A window cleaning robot has an upper shell and a lower base, and this part fills the visible joint between them and keeps their rims in line. Both rims follow a stadium whose end centres lie 145 mm apart; heights count from the glass. The base's wall ends at 34.4 mm, with radii of 65.6 inside and 67.4 mm outside, its inside narrowing to 65.4 mm at 32.4 mm height; the shell's wall starts at 37.2 mm, with radii of 65.4 and 67.5 mm. Inside the joint there is room down to radius 63.8 mm, between heights of 31.8 and 40 mm. Screw posts elsewhere carry the clamping load, splashes are usual, and 60,000 are needed a year.

The part has to close a 2.8 mm gap and stop two long, thin walls from shifting sideways. I mould it in ABS as one closed loop, which leaves no joint in the visible line. Its outer face is 2.8 mm high at radius 67.5 mm, flush with the shell.

Behind that face a lip runs 2 mm up into the shell and another 2 mm down into the base. At their roots the lips have radii of 65.4 and 65.45 mm, so they centre both walls closely. At their tips both shrink to 65.1 mm, which leads the walls on during closing. The lips are 1.1 mm thick at the tip and about 1.5 mm at the root.

The mould parts flat at the lower shoulder, and each lip draws straight out of its half. The middle is 3.6 mm thick, so sink marks on the visible face must be watched in the first samples.

The model, in build123d:

```python
"""Band. The dark band; its hidden lips centre shell and base on each other."""

from build123d import *

END_Y, BODY_R = 72.5, 67.5
BAND_Z = 34.4
SHELL_Z = 37.2


def rounded(profile):
    """A closed outline through these corners; a third figure is a corner's radius."""
    with BuildSketch() as outline:
        Polygon(*[corner[:2] for corner in profile], align=None)
        for x, y, r in (corner for corner in profile if len(corner) == 3):
            fillet(outline.vertices().sort_by_distance((x, y))[0], r)
    return outline.sketch


def turned(profile, arc=360):
    """A closed (radius, height) profile revolved about z."""
    with BuildPart() as part:
        with BuildSketch(Plane.XZ):
            add(rounded(profile))
        revolve(axis=Axis.Z, revolution_arc=arc)
    return part.part


def racetrack(profile, half=END_Y):
    """A closed (radius, height) profile run round a stadium whose ends turn about y = +-half."""
    with BuildPart() as part:
        with BuildSketch(Plane.XZ):
            add(rounded(profile))
            mirror(about=Plane.YZ)
        extrude(amount=half, both=True)
        with Locations(Pos(0, half), Pos(0, -half) * Rot(0, 0, 180)):
            add(turned(profile, 180))
    return part.part


with BuildPart() as band:
    add(racetrack([(64, BAND_Z - 2), (65.1, BAND_Z - 2), (65.45, BAND_Z), (BODY_R, BAND_Z), (BODY_R, SHELL_Z), (65.4, SHELL_Z), (65.1, SHELL_Z + 2), (64, SHELL_Z + 2), (63.9, BAND_Z)]))

result = band.part
```
